- Job: guards four bundles of cables and hose where they rise through the turning base joint of a robot arm, and keeps the joint's gear oil away from them.
- It stands still in the base while the frame round it swings 340 degrees at up to 100 degrees/s. The bundles twist inside it and need all the room they can get.
- Heights are from the floor of a 160 mm recess in the base. Below that floor is a 110 mm bore, 23 mm deep and open below, with a 3 mm O-ring in a groove at its mouth.
- An 8 mm oil drain opens in the recess floor, 75 mm from the axis, and must stay uncovered.
- The reducer's fixed spigot, bored 138 mm, begins 6 mm above the floor.
- A gear and the frame turn round the tube. The narrowest bore is 116 mm.
- A shaft seal for 110 mm runs on the tube, with its lip 168 to 170 mm up. The frame's deck is at 179 mm.
- 1,500 a year.

The seal fixes the outside at 110 mm, which leaves 3 mm to the turning parts. I take a 7 mm wall, so the cables get a 96 mm bore. Both ends of the bore have 2 mm chamfers, because the bundles move against them.

The tube is turned from seamless C45. Its lowest 23 mm are ground 0.09 mm over the 110 mm bore and pressed in. A collar, 142 mm across and 5 mm thick, lands on the recess floor and sets the height. The reducer's spigot then stands 1 mm above the collar, and its 138 mm bore is too small for the collar to pass, so the tube cannot climb out. The collar can be no wider: its edge is 71 mm from the axis, just where the oil drain begins.

C45 can be hardened locally. Only the band under the lip, from 159 to 177 mm up, is induction-hardened, and the shank is ground. Above the band the outside tapers by 3 mm in radius over the last 8 mm, which leads the seal's lip on when the frame is lowered over the tube.

The part in CadQuery (millimetres):

```python
"""Cable tube. Its lower end is at z = 0, so the floor of the recess is at z = 23."""

import cadquery as cq

LEAD_IN = 0.8
PRESS = 0.03  # on a pressed shaft's diameter

CABLE_TUBE = dict(outside=110, bore=96, collar=142, seat=23, length=208)
CABLE_TUBE_LAND = (CABLE_TUBE["length"] - 26, CABLE_TUBE["length"] - 8)

pressed = (CABLE_TUBE["outside"] + 3 * PRESS) / 2
outside = CABLE_TUBE["outside"] / 2
bore = CABLE_TUBE["bore"] / 2
collar = CABLE_TUBE["collar"] / 2
seat = CABLE_TUBE["seat"]
length = CABLE_TUBE["length"]

# (radius, level)
CABLE_TUBE_PROFILE = [
    (pressed - LEAD_IN, 0),
    (pressed, LEAD_IN),
    (pressed, seat),
    (collar, seat),
    (collar, seat + 5),
    (outside, seat + 5),
    (outside, CABLE_TUBE_LAND[1]),
    (outside - 3, length),
    (bore + 2, length),
    (bore, length - 2),
    (bore, 2),
    (bore + 2, 0),
]

result = (
    cq.Workplane("XZ")
    .polyline(CABLE_TUBE_PROFILE)
    .close()
    .revolve(360, (0, 0, 0), (0, 1, 0))
)
```
